When a robot vacuum parks, its dock sucks the bin empty through a chute in the robot's floor. The bin simply rests in a well above the chute and is lifted out by hand. A seal is needed where the two meet.

- Bin's underside: flat, 2 mm above the chute's rim.
- Chute's rim: opening 30 x 22 mm, corners about radius 2, with a land 1.9 mm wide round it.
- A flap of 29 x 21 mm hangs under the bin, centred on the opening, and must swing down freely.
- The well's floor has a hole of 39 x 31 mm round the same centre.
- The bin can lie up to 0.75 mm to either side in its well.
- The seal travels with the bin. Only the bin's own weight and the lid above press on it.
- Dust, grit and hair pass through at every emptying.
- One per robot, 200,000 a year.

A bin that is dropped in by hand never lands in quite the same place, so the seal is wider than the rim it meets. It is a flat foam frame, 30 x 22 mm inside and 36 x 28 mm outside. The 3 mm band covers the 1.9 mm land with about a millimetre to spare outward. It also passes the well's hole with 1.5 mm all round.

The inside edge leaves 0.5 mm to the flap, which can open without rubbing on the seal. The chute's rim is another matter. It too leaves the flap no more than 0.5 mm a side, and a bin that lies 0.75 mm off puts the flap's edge at least 0.25 mm over the rim, where it can catch. Before the flap is made, its width must come down from 29 to 27 mm. That leaves 1.5 mm a side and still covers the 24 mm wide port in the bin.

Foam 3 mm thick fills the 2 mm gap with a third of its height squeezed. Little force is available here, and foam closes under it where solid rubber would hold the bin up. Glued under the bin, the frame comes out with it and can be wiped.

A steel-rule die cuts it from sheet in one stroke, with the outer corners rounded to 4.9 mm so that they do not peel.

CAD program (CadQuery, mm):

```python
"""Chute gasket. Under the bin, round its flap; the chute's rim squeezes it.

The origin is the robot's centre, so the chute's centre lies at (-25, 84.5). The face at z = 0 meets the rim; the one at z = 3 is glued to the bin."""

import cadquery as cq

GASKET_T = 3
CHUTE_X, CHUTE_Y, CHUTE_W, CHUTE_L = -25, 84.5, 30, 22


def chute_prism(grow=0):
    return (
        cq.Workplane("XY", origin=(CHUTE_X, CHUTE_Y, 0))
        .rect(CHUTE_W + 2 * grow, CHUTE_L + 2 * grow)
        .extrude(GASKET_T)
        .edges("|Z")
        .fillet(1.9 + grow)
    )


result = chute_prism(GASKET_T).cut(chute_prism())
```
